A drone's spray tank, blown in HDPE with a 2.4 mm wall, must carry a flow meter and a sealed circuit board on its flat back without a single hole through the wall. With the meter's centre on the tank's face as datum, the 140 g meter takes two 2.9 mm screws at (0, ±20) and sits 10 mm off the tank; the 54 × 70 mm board is centred at (66, 0), 6.5 mm off, with screws at (±21, −14) and (0, 30) from its own centre. Over the board comes a lid of 62 × 78 mm whose foot stands 10 mm off the tank, with screws at (±17, ±42.5) from the same centre and a 2 mm foam gasket under it to be squeezed to 1.4; rinsing and chemicals reach everything, and the yearly need is 50,000.

Only HDPE welds soundly to an HDPE tank, so that settles the material. The plate is moulded, because it is mostly bosses and a rim, at three set heights, and then welded to the tank's back.

A 3 mm base, 132 × 94 mm overall, spreads the load over the thin blown wall. Round the board stands a rim 62 × 78 mm outside and 2.6 mm thick, which forms the lower half of the box and leaves 1.4 mm all round the board. It ends at 8.6 mm, while the lid's bosses reach 10. The bosses stop the lid, so the gasket is always squeezed to the same 1.4 mm.

The meter's bosses are also 10 mm high and the board's 6.5. All are 7.2 mm across at the top and widen downward for release. Their 2.3 mm pilot holes stop 1.2 mm above the tank's face, so a screw of the right length cannot reach the tank or open a leak. It may enter the board's bosses by 5.3 mm at most, and the meter's and the lid's by 8.8; a longer one can cut through the last 1.2 mm into the tank's wall.

CAD program (build123d, mm):

```python
"""Equipment plate."""

import math
from build123d import *

ADD = Mode.ADD
CUT = Mode.SUBTRACT
HERE = Location()


def sin(degrees):
    return math.sin(math.radians(degrees))


def tan(degrees):
    return math.tan(math.radians(degrees))


def facing(at, z_dir):
    return Plane(at, z_dir=z_dir).location


METER_SCREWS = [(0, 20), (0, -20)]
PANEL_BOSS = 10
BOX = Pos(66, 0)
BOX_SIZE = (62, 78)
BOX_WALL = 2.6
BOX_GAP = 1.4
BOX_SCREWS = [(x, y) for x in (-17, 17) for y in (-42.5, 42.5)]
TANK_BOARD_Z = 6.5
TANK_BOARD_HOLES = [(-21, -14), (21, -14), (0, 30)]


def outline(corners):
    """A sketch through corners (x, y) or (x, y, radius)."""
    spots = [Vector(c[0], c[1]) for c in corners]
    turns = []
    for before, here, after, corner in zip(spots[-1:] + spots, spots, spots[1:] + spots, corners):
        if len(corner) < 3 or not corner[2]:
            turns.append([here])
            continue
        a, b = (before - here).normalized(), (after - here).normalized()
        half = a.get_angle(b) / 2
        turns.append([here + a * corner[2] / tan(half), here + (a + b).normalized() * corner[2] * (1 / sin(half) - 1), here + b * corner[2] / tan(half)])
    edges = []
    for turn, following in zip(turns, turns[1:] + turns):
        if len(turn) == 3:
            edges.append(Edge.make_three_point_arc(*turn))
        if (following[0] - turn[-1]).length > 1e-6:
            edges.append(Edge.make_line(turn[-1], following[0]))
    face = Face(Wire(edges))
    return face if face.normal_at().Z > 0 else outline(corners[::-1])


def rect(w, h, r=0, x=0, y=0):
    return [(x + i * w / 2, y + j * h / 2, r) for i, j in ((-1, -1), (1, -1), (1, 1), (-1, 1))]


def span(x0, x1, y0, y1, r=0):
    return [(x0, y0, r), (x1, y0, r), (x1, y1, r), (x0, y1, r)]


def inset(corners, by):
    spots = [Vector(c[0], c[1]) for c in corners]
    hand = math.copysign(1, sum(a.cross(b).Z for a, b in zip(spots, spots[1:] + spots)))
    moved = []
    for before, here, after, corner in zip(spots[-1:] + spots, spots, spots[1:] + spots, corners):
        a, b = (Vector(0, 0, hand).cross(side).normalized() for side in (here - before, after - here))
        to = here + (a + b) * by / (1 + a.dot(b))
        moved.append((to.X, to.Y, *(max(r - by, 1) for r in corner[2:] if r)))
    return moved


def spot(axis, u, v, w):
    """Sketches across X are drawn in (y, z), across Y in (x, z), across Z in (x, y); w runs along the axis."""
    return Vector({"X": (w, u, v), "Y": (u, w, v), "Z": (u, v, w)}[axis])


def pattern(solid, at, mode):
    add([place * solid for place in (at if isinstance(at, list) else [at])], mode=mode)


def prism(corners, start, end, draft=0, axis="Z"):
    """A sketch at start, extruded to end; with draft it narrows on the way."""
    plane = Plane(spot(axis, 0, 0, start), x_dir=spot(axis, 1, 0, 0), z_dir=spot(axis, 0, 0, end - start))
    up = plane.y_dir.dot(spot(axis, 0, 1, 0))
    sketch = outline([(u, up * v, *r) for u, v, *r in corners])
    return plane * extrude(sketch, abs(end - start), taper=draft, mode=Mode.PRIVATE).solid()


def pad(corners, start, end, draft=0, axis="Z", mode=ADD, at=HERE):
    pattern(prism(corners, start, end, draft, axis), at, mode)


def ring(profile, mode=ADD, at=HERE):
    """A profile (radius, z) revolved about Z."""
    pattern(revolve(Plane.XZ * outline(profile), Axis.Z, mode=Mode.PRIVATE).solid(), at, mode)


def posts(centres, d, start, end, draft=0, axis="Z", mode=ADD, at=HERE):
    """Round bosses or holes, d across at start; they narrow toward end by draft, or widen if it is negative."""
    length = abs(end - start)
    places = [at * facing(spot(axis, u, v, start), spot(axis, 0, 0, end - start)) for u, v in centres]
    ring([(0, 0), (d / 2, 0), (d / 2 - length * tan(draft), length), (0, length)], mode, places)


BOX_GASKET = rect(*BOX_SIZE, 5), inset(rect(*BOX_SIZE, 5), BOX_WALL), 2

with BuildPart() as plate:
    pad(span(-34, 40, -27, 27, 6), 0, 3)
    pad(rect(BOX_SIZE[0] + 2, BOX_SIZE[1] + 16, 8), 0, 3, at=BOX)
    pad(BOX_GASKET[0], 3, PANEL_BOSS - BOX_GAP, 1, at=BOX)
    pad(BOX_GASKET[1], PANEL_BOSS, 3, 1, mode=CUT, at=BOX)
    for holes, top, at in ((METER_SCREWS, PANEL_BOSS, HERE), (BOX_SCREWS, PANEL_BOSS, BOX), (TANK_BOARD_HOLES, TANK_BOARD_Z, BOX)):
        posts(holes, 7.2, top, 3, -1, at=at)
        posts(holes, 2.3, top, 1.2, 0.5, mode=CUT, at=at)

result = plate.part
```
